A glass encoder disc has to turn with a robot's upright drive shaft, so that a fixed read head can tell the shaft's angle. Heights count downward from a shoulder on the shaft.

- Shaft: 19.96 mm across for 11 mm below the shoulder. The shoulder is 25 mm across, and the end of a 38 mm lock nut lies level with it.
- Disc: 94 mm outside, 64 mm bore, 1.5 mm thick, 14 g. Its underside lies 3 mm down.
- The read head straddles the disc from 41 mm off the axis outward.
- A fixed deck begins 12 mm down.
- Tools reach in from the side through a window 21 mm wide, whose lower edge is 9.5 mm down.
- Endless turning at up to 5.6 rad/s². Stations are taught, so readings must repeat.
- Surroundings of 15 to 35 °C; the drive runs warmer.
- 300 a year.

The disc needs a flat, centred seat at a fixed height, but it hardly loads it: 0.014 kg × (0.032² + 0.047²) / 2 × 5.6 rad/s² = 0.13 mN m. The hub's own inertia, 3.0e-5 kg m², adds 0.17 mN m. One M3 set screw through a 6 mm wall therefore holds the hub. It lies 8 mm down, within the window.

The hub is 11 mm long and butts against the shoulder, which sets the disc's height without adjustment. A flat end would meet the lock nut too, with no gap, so a nut that stands proud of the shoulder would hold the disc too low and might tilt it. The upper end therefore has a recess 0.5 mm deep, from 23 to 42 mm across, which clears a nut that stands proud by less than that. The 23 mm land inside it also passes the nut's M25 x 1.5 thread, whose bore is 23.4 mm. A 74 mm flange gives the adhesive a ring 4.6 mm wide under the glass and ends 4 mm short of the read head. A 63.95 mm spigot centres the disc.

It is turned from 6061-T6. If it warms by 20 K, it grows about 64 × 14e-6 × 20 = 0.018 mm more than the glass, which the 0.05 mm of play takes up.

The bore is 20 mm, so the screw pushes the hub 0.02 mm off centre. That error is the same on every turn, and teaching absorbs it.

CAD program (CadQuery, mm):

```python
"""Reach disc hub. The disc's underside lies on z = 0 and the shaft's shoulder on z = 3; z points up."""

import cadquery as cq

BOND = 0.05  # the disc's play on its spigot
LEAD_IN = 0.4
DISC = (64, 94, 1.5)
REACH_DISC_SEAT = 20
DISC_HUB_DROP = 8
DISC_HUB_WALL = 6
DISC_SCREW_DROP = 5
NUT_RECESS = (23, 42, 0.5)  # inside, outside and depth: it keeps the hub off the lock nut, which ends level with the shoulder

seat = REACH_DISC_SEAT

# Flange, with the disc's spigot above and the barrel below
hub = (
    cq.Workplane("XY")
    .circle((DISC[0] + 10) / 2)
    .extrude(-2)
    .edges("%CIRCLE")
    .chamfer(LEAD_IN)
    .faces(">Z")
    .workplane()
    .circle((DISC[0] - BOND) / 2)
    .extrude(3)
    .faces("<Z")
    .workplane()
    .circle(seat / 2 + DISC_HUB_WALL)
    .extrude(DISC_HUB_DROP - 2)
)

# Bore, and the corners of both end faces
hub = (
    hub.faces("<Z")
    .workplane()
    .hole(seat)
    .faces("<Z or >Z")
    .edges()
    .chamfer(LEAD_IN)
)

# Tapped hole at its major diameter, through one wall of the barrel
screw = (
    cq.Workplane("YZ", origin=(seat / 2 + DISC_HUB_WALL, 0, -DISC_SCREW_DROP))
    .circle(3 / 2)
    .extrude(-(DISC_HUB_WALL + 1))
)

# Recess in the upper end, round the land that meets the shoulder
recess = (
    cq.Workplane("XY", origin=(0, 0, 3))
    .circle(NUT_RECESS[1] / 2)
    .circle(NUT_RECESS[0] / 2)
    .extrude(-NUT_RECESS[2])
)

result = hub.cut(screw).cut(recess)
```
